- Houses a small magnetic switch that senses a piston through a cylinder's wall.
- It lies in a round groove along the cylinder: 4.2 mm in diameter, centre 2.2 mm below the surface, with a 3.4 mm wide mouth. It slides in from the end.
- The user must be able to clamp it anywhere along the groove from above, with a small key. It must not turn or stand out of the surface.
- Inside: a circuit board, 16 x 2.6 x 0.8 mm, with parts 1.15 mm high on one face. Its lamp, 12 mm from the board's front end, must be seen from above.
- A 2.7 mm round lead leaves at the rear. Pulling it must not load the solder.
- Resin may be poured in.
- 12,000 a year.

The groove gives the section: a 4 mm round, too wide to leave through the 3.4 mm mouth. A ridge 3.2 mm wide sits in the mouth and stops the case from turning. Its top is 1.8 mm above the centre, so it stays below the surface.

The board stands on edge. With its parts it is 1.95 mm thick, so the pocket is 2 mm wide and leaves 1 mm of wall on each side at the middle. The pocket is open below: the board goes in from there and resin fills the rest. A 1.2 mm hole, 16 mm from the tip, shows the lamp.

At the rear a 2.8 mm seat, 2 mm long, takes the lead's sheath into the resin, so a pull goes into the case.

Near the tip, clear of the board, is an M2 hole. A set screw in it presses on the groove's floor and lifts the case against the lips.

The whole is 22 mm long, moulded in PA6, with the gate on the tip so that the sliding flanks stay clean. The thread is tapped.

The part in build123d (millimetres):

```python
"""Switch case, from 0 at its tip, round the z axis; the lead leaves toward +z, and above is +y."""

from build123d import *

SWITCH_D, SWITCH_L, SWITCH_RIDGE_W, SWITCH_RIDGE = 4, 22, 3.2, 1.8
SET_SCREW_D = 2
SET_SCREW_AT = 2.2
POCKET_W, POCKET_ROOF, POCKET_FROM = 2, 1.2, 4
LAMP_AT = 16
LAMP_D = 1.2
LEAD_SEAT_D, LEAD_DROP, LEAD_IN = 2.8, 0.2, 2  # the sheath is potted in, so that a pull spares the solder


def switch_pocket():
    """Open below: the room of the board, and the seat of the lead's sheath."""
    below = (Align.CENTER, Align.MAX)
    with BuildPart() as pocket:
        with BuildSketch(Plane.XY.offset(SWITCH_L)), Locations((0, POCKET_ROOF)):
            Rectangle(POCKET_W, SWITCH_D, align=below)
        extrude(amount=POCKET_FROM - SWITCH_L)
        with BuildSketch(Plane.XY.offset(SWITCH_L)), Locations((0, -LEAD_DROP)):
            Circle(LEAD_SEAT_D / 2)
            Rectangle(LEAD_SEAT_D, SWITCH_D / 2, align=below)
        extrude(amount=-LEAD_IN)
    return pocket.part


hole = SET_SCREW_D

with BuildPart() as case:
    with BuildSketch():
        Circle(SWITCH_D / 2)
        Rectangle(SWITCH_RIDGE_W, SWITCH_RIDGE, align=(Align.CENTER, Align.MIN))
        with Locations((0, SWITCH_RIDGE)):
            Rectangle(SWITCH_D, SWITCH_D, align=(Align.CENTER, Align.MIN), mode=Mode.SUBTRACT)
    extrude(amount=SWITCH_L)
    add(switch_pocket(), mode=Mode.SUBTRACT)
    for at, d in ((SET_SCREW_AT, hole), (LAMP_AT, LAMP_D)):
        with Locations(Plane.XZ), Locations((0, at)):
            Cylinder(d / 2, 2 * SWITCH_D, mode=Mode.SUBTRACT)

result = case.part
```
